Two matched angular-contact bearings, 20 × 32 × 7 mm and set back to back, carry an elbow of a robot arm. This ring keeps their inner rings apart on a 20.01 mm post while a nut clamps them. The outer rings sit against shoulders in the hub that are 36.5 mm apart as drawn; each hub is measured. Both rings are pressed in with 0.01 mm of interference, which closes them on their balls and adds preload. An inner ring is 23.8 mm across, the hub's bore between the bearings 29 mm. The elbow must have no play and still turn lightly. 150 elbows of this kind are built each year.

Length is the only size that matters here, so everything else comes from stock: drawn 304 tube, 20.45 mm inside and 22.23 outside. It slides over the post with 0.2 mm of room and stays within the inner rings' faces.

With bearings back to back, a longer inner spacer takes preload away. If it were exactly as long as the hub's shoulders are apart, the press fits would add their own preload to the one ground into the bearings, and the elbow could run stiff. So it's 0.04 mm longer, 36.54 mm for the drawn hub. That allowance is an estimate for these fits, to be scaled to the measured ones and tested by the elbow's drag.

It also covers the squeeze of the nut: the 60 mm² section shortens by 1,000 × 36.5 / (60 × 193,000) = 0.003 mm for each kilonewton.

The tube is sawn and faced, then both ends are ground to suit its hub.

The model, in CadQuery:

```python
"""Elbow spacer 1."""

import cadquery as cq

LINK_FLOOR = 5
PILOT = 1
L1_Z0 = 471.5
L2_Z0 = 537
POST_SHOULDERS = (12, 9.5)
SEAT1_Z = L1_Z0 + LINK_FLOOR - PILOT
HUB1_Z0 = SEAT1_Z + POST_SHOULDERS[0]
HUB1_Z1 = L2_Z0 + PILOT
BEARINGS = {"HK0608": (6, 10, 8), "688": (8, 16, 5), "626": (6, 19, 6), "708": (8, 22, 7), "71803": (17, 26, 5), "71804": (20, 32, 7), "6807": (35, 47, 7), "71812": (60, 78, 10)}
SPACER_TUBES = {17: (17.27, 19.05), 20: (20.45, 22.23), 60: (60.2, 63.5)}  # stock tube for each journal: bore, outside
ELBOW_OVER = 0.04

stock = 0
bearing = "71804"
span = HUB1_Z1 - HUB1_Z0
over = ELBOW_OVER

journal, _, width = BEARINGS[bearing]
(bore, d), low, high = SPACER_TUBES[journal], width - over / 2 - stock, span - width + over / 2 + stock

result = (
    cq.Workplane("XY")
    .workplane(offset=low)
    .circle(d / 2)
    .circle(bore / 2)
    .extrude(high - low)
)
```
